- Closes the back of a band saw's sheet cabinet, which holds coolant tank, 40 W pump and electrics. It comes off whenever the tank is cleaned.
- Datum: the saw's middle and the floor; x runs right as seen from the front, z up.
- The opening is 580 wide (x ±290), from z 86 to 440. Beside it, the wall has M5 threads at x ±305, z 125 and 400.
- An 11 mm coolant hose leaves at x 215, z 385, in a rubber grommet made for a 20 mm hole.
- Two cable glands, 22 across corners, stand on the wall at x 322, z 270 and 350, and stay there when the panel comes off.
- Two beams cross above the opening. Their undersides lie at z 427 for the first 20 mm from the wall's outer face, and at 408 further in.
- Warm air must escape. No load but handling; coolant splashes.
- 1,200 a year.

The brief asks for a removable cover that lets hose and heat out. Laser cutting and two bends make it from 1.5 mm DC01 without a press tool, and powder coat protects it from coolant.

- **Size:** at 640 x 325 mm it overlaps the opening by 30 mm on each side, where four 6 mm holes take the M5 screws.
- **Folds:** a flat sheet this wide, held only at its sides, would be floppy. Top and bottom edges are therefore folded inward, 15 mm deep overall. The folds are 570 long, so they enter the opening with 5 mm to spare at each end. The upper one passes 2 mm under the beams.
- **Corners:** 3 mm notches part each fold from the flat ears beside it.
- **Glands:** a notch in the right edge, 13 deep and 110 high, lets the panel come off past them.
- **Air:** it enters through the 14 mm gap above the deck and leaves by six slots, 6 mm wide, near the top, and by the 15 mm gap above the panel.
- Cut edges are broken 0.3 mm for the hands.

CAD program (build123d, mm):

```python
"""Rear panel."""

from math import atan2, cos, degrees, dist, pi, radians, sin
from build123d import *

EDGE_BREAK = 0.3
CABINET_OPENING = 580
PANEL_T = 1.5
PANEL_SCREWS, HOSE_HOLE = [(x, z) for x in (-305, 305) for z in (125, 400)], (215, 385)
CABLE_ENTRIES = [(322, z) for z in (350, 270)]  # control cable and cord, beside the rear panel
X = (1, 0, 0)
Y = (0, 1, 0)
Z = (0, 0, 1)
NX = (-1, 0, 0)
CUT = Mode.SUBTRACT
HERE = Location()


def point(frame, *p):
    return list((frame * Pos(*p)).position)


def way(frame, v):
    return list(Vector(point(frame, *v)) - frame.position)


def polar(r, angle, centre=(0, 0)):
    return centre[0] + r * cos(radians(angle)), centre[1] + r * sin(radians(angle))


def several(items):
    return items if isinstance(items, list) else [items]


def across(axis, at):
    return {X: Plane.YZ.offset(at), Y: Plane.XZ.offset(-at), Z: Plane.XY.offset(at)}[axis].location


def rounded(a, b, c):
    """Start, middle and end of the arc at corner b of the path a, b, c; a sharp corner gives one point."""
    turn = shifted(a, b, c, 0)[1]
    if not any(b[2:]) or abs(turn) < 1e-6:
        return [b[:2]]
    radius = b[2] if turn > 0 else -b[2]
    centre, heading = shifted(a, b, c, radius)[0], atan2(b[1] - a[1], b[0] - a[0])
    return [polar(radius, degrees(heading + turn * k / 2) - 90, centre) for k in range(3)]


def outline(corners):
    """A sketch through corners (a, b) or (a, b, radius)."""
    bends = [rounded(*three) for three in zip(corners[-1:] + corners, corners, corners[1:] + corners)]
    with BuildSketch() as sketch:
        with BuildLine():
            arcs = [ThreePointArc(*bend, mode=Mode.PRIVATE) for bend in bends if len(bend) > 1]
            lines = [Line(a[-1], b[0], mode=Mode.PRIVATE) for a, b in zip(bends, bends[1:] + bends) if dist(a[-1], b[0]) > 1e-6]
        make_face([edge for curve in lines + arcs for edge in curve.edges()])
    return sketch.sketch


def oblong(a0, a1, b0, b1, radius=0):
    return [(a0, b0, radius), (a1, b0, radius), (a1, b1, radius), (a0, b1, radius)]


def shifted(a, b, c, by):
    """Corner b of the path a, b, c, moved so that both legs lie further left."""
    first, second = atan2(b[1] - a[1], b[0] - a[0]), atan2(c[1] - b[1], c[0] - b[0])
    first, second = (second if a == b else first), (first if b == c else second)
    turn = (second - first + pi) % (2 * pi) - pi
    return polar(by / cos(turn / 2), degrees(first + turn / 2) + 90, b), turn


def prism(axis, corners, lo, hi, mode=Mode.ADD, at=HERE):
    extrude(at * across(axis, lo) * outline(corners), hi - lo, dir=way(at, axis), mode=mode)


def block(x0, x1, y0, y1, z0, z1, mode=Mode.ADD, at=HERE):
    with Locations(at * Pos(x0, y0, z0)):
        Box(x1 - x0, y1 - y0, z1 - z0, align=Align.MIN, mode=mode)


def boss(axis, centres, d, lo, hi, mode=Mode.ADD, at=HERE):
    with Locations(*[at * across(axis, (lo + hi) / 2) * Pos(*c) for c in several(centres)]):
        Cylinder(d / 2, hi - lo, mode=mode)


def hole(axis, centres, d, lo, hi, at=HERE):
    boss(axis, centres, d, lo, hi, CUT, at)


def slot(axis, a0, a1, b, d, lo, hi):
    with BuildSketch() as sketch:
        SlotCenterToCenter(a1 - a0, d)
    extrude(across(axis, lo) * Pos((a0 + a1) / 2, b) * sketch.sketch, hi - lo, dir=axis, mode=CUT)


def creases(part, side=1):
    """A part's sharp inside (1) or outside (-1) edges."""
    normals, found = {}, ShapeList()
    for face in part.faces():
        for edge in face.edges():
            normal = face.normal_at(edge @ 0.5)
            if side * normals.setdefault(edge, normal).cross(normal).dot(edge % 0.5) > 0.5:
                found.append(edge)
    return found


def flange(a, b, t, angle, length, wider=(0, 0), flare=0, at=HERE, relief=(0, 0)):
    """Bends sheet up from its edge a to b at an inside radius of t. Past the bend the flange is wider at each end, and flares further."""
    edge, run = at * Pos(*a) * Rot(0, 0, degrees(atan2(b[1] - a[1], b[0] - a[0]))) * Pos(0, 0, 2 * t), dist(a, b)
    revolve(edge * Plane.XZ.location * outline(oblong(relief[0], run - relief[1], -2 * t, -t)), Axis(edge.position, way(edge, NX)), angle)
    start, end = -wider[0], run + wider[1]
    prism(Z, [(start, 0), (start - flare, -length), (end + flare, -length), (end, 0)], -2 * t, -t, at=edge * Rot(-angle, 0, 0))


def rear_panel_blank():
    """Vented; its upper and lower edges fold into the cabinet's opening. Here y is the height above the floor; the outside lies on z = 0, and z runs into the cabinet."""
    low, high, half, relief = 100, 425, CABINET_OPENING / 2 - 5, 2 * PANEL_T
    with BuildPart() as part:
        prism(Z, oblong(-320, 320, low, high, 6), 0, PANEL_T)
        for side, edge in ((1, low), (-1, high)):
            fold = edge + side * relief
            block(-half, half, *sorted((edge, fold)), 0, PANEL_T, CUT)
            for x in (-half - relief, half):
                prism(Z, oblong(x, x + relief, edge - 2 * relief, edge + 2 * relief, 1.4), 0, PANEL_T, CUT)
            flange((-side * half, fold), (side * half, fold), PANEL_T, 90, 12)
        hole(Z, PANEL_SCREWS, 6, 0, PANEL_T)
        hole(Z, HOSE_HOLE, 20, 0, PANEL_T)
        (x, top), (_, bottom) = CABLE_ENTRIES
        prism(Z, oblong(x - 15, x + 30, bottom - 15, top + 15, 10), 0, PANEL_T, CUT)
        for k in range(6):
            slot(Z, -160, 40, 300 + 16 * k, 6, 0, PANEL_T)
    return part.part


blank = rear_panel_blank()
corners = False

with BuildPart() as part:
    add(blank)
    chamfer([edge for edge in creases(part, -1) if edge.length > 10 or corners and edge.geom_type == GeomType.LINE], EDGE_BREAK)

result = part.part
```
